- Keeps a track wheel on the middle of its rail by filling the gap between the truck's inner wall and the wheel's bearing.
- Datum: the rail's centre line. The wall's face is 67 mm from it, and the bearing's face 30 mm.
- It sits on a fixed 25 mm axle.
- The bearing's inner ring is 33.6 mm across. The outer ring turns and must not be touched.
- Screws in the axle's ends clamp wall, spacers and inner rings together with up to 20 kN. Any error from welding is shimmed on the wheel's other side.
- Dust gets in; the part is never lubricated.
- 480 needed each year.

67 less 30 gives the length, 37 mm. It sets the wheel's place on the rail, so this sleeve is made to a fixed length and the shims go elsewhere.

The outside is 32 mm, just under the inner ring's 33.6 mm, so the sleeve bears on that ring only. The bore of 25.5 mm slides over the axle with half a millimetre to spare. Inside the chamfers each end face keeps 203 mm² of steel, and 20 kN of clamping gives 98 MPa.

A plain ring with two square faces is bar-lathe work. Free-cutting steel 11SMnPb30 turns quickly with short chips, and nothing here asks for a stronger grade. Chamfers of 0.5 mm keep burrs off the bearing's face. Zinc plating protects it from damp dust.

The part in build123d (millimetres):

```python
"""Inner spacer. The axle runs along z; the end on the truck's wall lies on z = 0, and the rail's centre line at z = 67."""

from build123d import *

BEARINGS = {"6004": (20, 42, 12, 27), "6205": (25, 52, 15, 33.6), "LR5203": (17, 47, 17.5, 25)}  # bore, outside, width, inner ring
TRUCK_IN = -75
TRUCK_OUT = 150
WALL_T = 8
WHEEL_W = 60
SPACER_D = 32
SPACER_BORE = 25.5
SHIM = (35, 25.1, 1)
SPACER_L = {"inner": -TRUCK_IN - WALL_T - WHEEL_W / 2, "middle": WHEEL_W - 2 * BEARINGS["6205"][2], "outer": TRUCK_OUT - WALL_T - WHEEL_W / 2 - SHIM[2]}
LOW = (Align.CENTER, Align.CENTER, Align.MIN)
d = SPACER_D
bore = SPACER_BORE
length = SPACER_L["inner"]
edge = 0.5

with BuildPart() as part:
    Cylinder(d / 2, length, align=LOW)
    Hole(bore / 2)
    if edge:
        chamfer(part.edges().filter_by(GeomType.CIRCLE), edge)

result = part.part
```
